Subject: post for the top canopy of the sensor tower.

The canopy carries a satellite router and a small camera; together they weigh about 0.2 kg. Both hang under its wings: the router behind the post, to 57 mm below the canopy's seat, and the small camera in front, to 39 mm. Its wings droop 32 mm below its seat and must stay above the pan-and-tilt camera next to it, whose top is 223 mm above the tower's platform when level. Its head turns and tilts within 73 mm of a centre that lies 184 mm above the platform and 130 mm in front of the post's axis. The front wing ends 56 mm in front of that axis and 20 mm below the seat.

The post stands on the platform, a 2 mm sheet with a 9 mm hole for a screw from below. A horizontal 30 mm rail runs past it. The rail's centre is 65 mm above the platform, and its near side face is 15 mm from the post's axis. An M8 bolt goes through both, square to the rail. The canopy is a 4 mm plate with one 9 mm hole, screwed down from above.

Allow for a 50 N knock at the top. It stands in the rain. Crews like to add small items to the tower later. We build 40 a year.

The canopy's seat must be higher than 223 + 32 = 255 mm, so I make the post 262 mm long, which leaves 7 mm. That counts only the wings and a level camera: the router and the small camera hang down to 205 and 223 mm, and the tilted head rises to 248 mm. Distance keeps them apart. The nearest piece is the front wing's edge, 74 mm behind the head's centre and 58 mm above it, so 94 mm away, which leaves 21 mm round the head's sweep. The canopy must therefore go on with the router to the rear.

I saw it from 30 × 30 mm anodised slot profile in 6063-T6. Its half width of 15 mm brings a flat side exactly against the rail, so one bolt holds it and the flat stops it turning. The open slots let crews add items without drilling.

The core hole of the profile is tapped M8, 22 mm deep, at both ends. One thread takes the screw through the platform, the other that of the canopy. No brackets or welded feet are needed.

A 9 mm cross hole 65 mm up takes the rail's bolt. It matters more than the foot: a 2 mm sheet alone would let the post rock. With the bolt, a 50 N knock at the top acts on a 197 mm lever and gives 9.9 N m at the rail, which is light work for this section.

The part in build123d (millimetres):

```python
"""Mast."""

import math
from collections import namedtuple
from build123d import *

HULL_TOP = 165
DECK_T = 4
DECK_Z = HULL_TOP + DECK_T
BAR, SLIM_BAR, BAR_Y = 30, 20, 135  # slot profiles 30 x 30 slot 8 and 20 x 20 slot 6
SLOTS = {BAR: [(4.1, 15.5), (4.1, 12.8), (8.25, 12.8), (8.25, 10), (4.25, 6)], SLIM_BAR: [(3.1, 10.5), (3.1, 8.2), (5.5, 8.2), (5.5, 6.6), (2.9, 4)]}
END_THREAD = {BAR: 8, SLIM_BAR: 6}
PLATFORM_T = 2
CORE_D, CORE_PITCH = 4.2, 23.2  # the hollows in the corners of the larger profile
ARM_BAR_X = (535, 803)
ARM_BOLTS_X = (590, 675, 760)
TOWER_X, PLATFORM_Z, PLATFORM_X, SHELF_Z, SHELF_X = 105, 846, (-90, 185), 499, -85
RACK_X, RACK_TOP, RACK_TIE_Z = 450, 460, 425
PLATFORM_TOP = PLATFORM_Z + BAR + PLATFORM_T
MAST_AT, MAST_TOP, RAIL_X, RAIL_Z, RAIL_POST_X = (125, -BAR), 1140, (4, 255), 943, 170
PTZ_SCREWS_X = (226, 246)
TOWER_TIE_Z = 700
TAP_DRILL = {3: 2.5, 4: 3.3, 5: 4.2, 6: 5.0, 8: 6.8, 10: 8.5}
CLEAR = {3: 3.4, 4: 4.5, 5: 5.5, 6: 6.6, 8: 9.0, 10: 11.0}
DOWN = (Align.CENTER, Align.CENTER, Align.MAX)
FLIP = Rot(180, 0, 0)


def polar(r, angle, about=(0, 0)):
    return about[0] + r * math.cos(math.radians(angle)), about[1] + r * math.sin(math.radians(angle))


def heading(a, b):
    return math.degrees(math.atan2(b[1] - a[1], b[0] - a[0]))


def rounded_wire(points, closed=True):
    """Straight lines through corners (x, y) or (x, y, radius), with an arc at each radius."""
    edges, ends = [], []
    for k, here in enumerate(points):
        if len(here) == 2 or not here[2]:
            ends.append((here[:2], here[:2]))
            continue
        a, b = heading(here, points[k - 1]), heading(here, points[(k + 1) % len(points)])
        half = ((b - a + 180) % 360 - 180) / 2
        reach = here[2] / math.tan(math.radians(abs(half)))
        ends.append((polar(reach, a, here), polar(reach, b, here)))
        edges.append(Edge.make_three_point_arc(ends[-1][0], polar(here[2] / math.sin(math.radians(abs(half))) - here[2], a + half, here), ends[-1][1]))
    pairs = zip(ends, ends[1:] + ends[:1] * closed)
    return Wire(edges + [Edge.make_line(a[1], b[0]) for a, b in pairs])


def upward(wire):
    face = Face(wire)
    return face if face.normal_at().Z > 0 else -face


def outline(points, radius=0):
    return upward(rounded_wire([p if len(p) == 3 else (*p, radius) for p in points]))


def drilled(d, depth):
    Cylinder(d / 2, depth, align=DOWN, mode=Mode.SUBTRACT)


Bar = namedtuple("Bar", "size length ends holes")
RAIL_POST_L = RAIL_Z - BAR / 2 - PLATFORM_TOP
RACK_BARS_Z = (DECK_Z + 34, RACK_TOP - SLIM_BAR / 2)
BARS = {
    "Arm bar": Bar(BAR, ARM_BAR_X[1] - ARM_BAR_X[0], (), [(x - ARM_BAR_X[0], "x", 8) for x in ARM_BOLTS_X]),
    "Tower post": Bar(BAR, PLATFORM_Z - DECK_Z, (0, 1), [*[(z - DECK_Z, "x", 6) for z in RACK_BARS_Z], (SHELF_Z - DECK_Z, "x", 8), (TOWER_TIE_Z - DECK_Z, "y", 8)]),
    "Platform bar": Bar(BAR, PLATFORM_X[1] - PLATFORM_X[0], (), [(TOWER_X - PLATFORM_X[0], "x", 8), (BAR / 2, "y", 8), (PLATFORM_X[1] - PLATFORM_X[0] - BAR / 2, "y", 8)]),
    "Tower tie": Bar(BAR, 2 * BAR_Y - BAR, (0, 1), [(BAR_Y - BAR / 2, "y", 8)]),
    "Shelf bar": Bar(BAR, TOWER_X - BAR / 2 - SHELF_X, (1,), []),
    "Mast": Bar(BAR, MAST_TOP - PLATFORM_TOP, (0, 1), [(RAIL_Z - PLATFORM_TOP, "y", 8)]),
    "Head rail": Bar(BAR, RAIL_X[1] - RAIL_X[0], (), [(MAST_AT[0] - RAIL_X[0], "y", 8), (RAIL_POST_X - RAIL_X[0], "x", 8), *[(x - RAIL_X[0], "x", 6) for x in PTZ_SCREWS_X]]),
    "Rail post": Bar(BAR, RAIL_POST_L, (0, 1), []),
    "Rack post": Bar(SLIM_BAR, RACK_TOP - DECK_Z, (0,), [*[(z - DECK_Z, "x", 6) for z in RACK_BARS_Z], (RACK_TIE_Z - DECK_Z, "y", 6)]),
    "Rack bar": Bar(SLIM_BAR, RACK_X - SLIM_BAR / 2 - TOWER_X - BAR / 2, (0, 1), []),
    "Rack tie": Bar(SLIM_BAR, 2 * BAR_Y - SLIM_BAR, (0, 1), []),
}
END_DEPTH = {8: 22, 6: 18}


def slot_profile(size):
    with BuildSketch() as profile:
        RectangleRounded(size, size, size / 20)
        slot = outline([*SLOTS[size], *[(-x, y) for x, y in SLOTS[size][::-1]]])
        with PolarLocations(0, 4):
            add(slot, mode=Mode.SUBTRACT)
        Circle(TAP_DRILL[END_THREAD[size]] / 2, mode=Mode.SUBTRACT)
        if size == BAR:
            with GridLocations(CORE_PITCH, CORE_PITCH, 2, 2):
                Circle(CORE_D / 2, mode=Mode.SUBTRACT)
    return profile.sketch


name = "Mast"

size, length, ends, holes = BARS[name]
with BuildPart() as bar:
    extrude(slot_profile(size), amount=length)
    for end in ends:
        with Locations(Pos(0, 0, length) if end else FLIP):
            drilled(END_THREAD[size], END_DEPTH[END_THREAD[size]])
    for z, axis, thread in holes:
        with Locations(Pos(0, 0, z) * (Rot(0, 90, 0) if axis == "x" else Rot(90, 0, 0))):
            Cylinder(CLEAR[thread] / 2, size, mode=Mode.SUBTRACT)

result = bar.part
```
